Inside a rewireable plug, this piece presses the cord's jacket, 6.3 to 10 mm across, into a saddle so that a 60 N pull never reaches the terminals. Taking the tops of two screw bosses as z=0 and the midpoint between them as centre, the 6.4 mm bosses stand at x=±8.5 mm with pilot holes 11 mm deep, for 3 x 12 mm screws with heads 5.3 mm across and 2.1 mm high. Between the bosses are two saddle ribs, 1.3 mm thick and 3.2 mm from centre to centre along the cord, hollowed to a 5 mm radius about z=0. The cover's roof is at z=10.4, the side walls are at x=±14.4, and a cord guard begins 5.3 mm behind the centre. At 0.4 N·m a screw the jacket pushes back with an estimated 700 N; V-0 material is required, and the yearly need is 200,000.

The jacket range sets the height. Two ribs under the bar are arched to the saddle's 5 mm radius and face its ribs. Shut, 4 mm is left between them, so even a 6.3 mm jacket is squeezed. Raised 6 mm, the opening is a 10 mm circle, and the 4.2 mm bar tops out at z=10.2, just under the roof.

The ribs are 8.4 mm long, so they drop into the saddle's hollow with about 0.4 mm to spare at each side. The eyes are sunk to 2 mm thick. That hides the heads and leaves the screws 4 mm of bite at full lift and 10 mm when shut.

With 700 N spread over 8 mm of jacket, the middle sees 350 x 6.5 = 2,275 N·mm, or 77 MPa on the plain 10 x 4.2 mm section. That calls for glass-filled polyamide, PA6-GF30 V0. Ribs and eyes lie along the pull of a simple two-plate injection mould.

The part in FreeCAD (millimetres):

```python
"""Cord clamp."""

import math

import FreeCAD as App
import Part
from FreeCAD import Vector

RIB = 1.3
DRAFT = 1
CLEAR_D = 3.4
CORD_D, GRIP_SHUT = 10, 4
CLAMP_PITCH = 17
CLAMP_L = 25
CLAMP_W = 10
CLAMP_T = 4.2
CLAMP_R = 2.5
EYE_T = 2
SPOT_D = 5.8
GRIP_PITCH, GRIP_L, GRIP_H = 3.2, 8.4, 2
CLAMP_LIFT = CORD_D - GRIP_SHUT

X_AXIS = Vector(1, 0, 0)
Z_AXIS = Vector(0, 0, 1)


def drafted_block(length, width, height, inset_x, inset_y):
    """Block along +Y, centred in X and Z, narrowed by the insets at its far end."""
    x, z = length / 2, width / 2
    return Part.makeWedge(
        -x, 0, -z, -z + inset_y, -x + inset_x,
        x, height, z, z - inset_y, x - inset_x,
    )


# A bar with sunk eyes; its two arched ribs reach down between the bosses and face the saddle's ribs
cord = Part.makeCylinder(
    CORD_D / 2, CLAMP_W, Vector(0, CLAMP_W / 2, -CLAMP_LIFT), Vector(0, -1, 0)
)
rib_inset = GRIP_H * math.tan(math.radians(DRAFT))
rib = drafted_block(GRIP_L, RIB, GRIP_H, rib_inset, rib_inset).rotated(Vector(), X_AXIS, -90)
ribs = [
    rib.translated(Vector(0, y, 0)).cut(cord)
    for y in (-GRIP_PITCH / 2, GRIP_PITCH / 2)
]

# Two crossed blocks carry the flat sides, quarter cones round the corners
inset = CLAMP_T * math.tan(math.radians(DRAFT))
corner_x = CLAMP_L / 2 - CLAMP_R
corner_y = CLAMP_W / 2 - CLAMP_R
along = drafted_block(2 * corner_x, CLAMP_W, CLAMP_T, 0, inset).rotated(Vector(), X_AXIS, 90)
across = drafted_block(CLAMP_L, 2 * corner_y, CLAMP_T, inset, 0).rotated(Vector(), X_AXIS, 90)
quarter = Part.makeCone(CLAMP_R, CLAMP_R - inset, CLAMP_T, Vector(), Z_AXIS, 90)
corners = [
    quarter.rotated(Vector(), Z_AXIS, angle).translated(Vector(x, y, 0))
    for x, y, angle in (
        (corner_x, corner_y, 0),
        (-corner_x, corner_y, 90),
        (-corner_x, -corner_y, 180),
        (corner_x, -corner_y, 270),
    )
]
clamp = along.multiFuse([across] + corners + ribs).removeSplitter()

for x in (-CLAMP_PITCH / 2, CLAMP_PITCH / 2):
    hole = Part.makeCylinder(CLEAR_D / 2, CLAMP_T, Vector(x, 0, 0))
    spot = Part.makeCylinder(SPOT_D / 2, CLAMP_T - EYE_T, Vector(x, 0, EYE_T))
    clamp = clamp.cut(hole.fuse(spot))

result = clamp.removeSplitter()
Part.show(result)
```
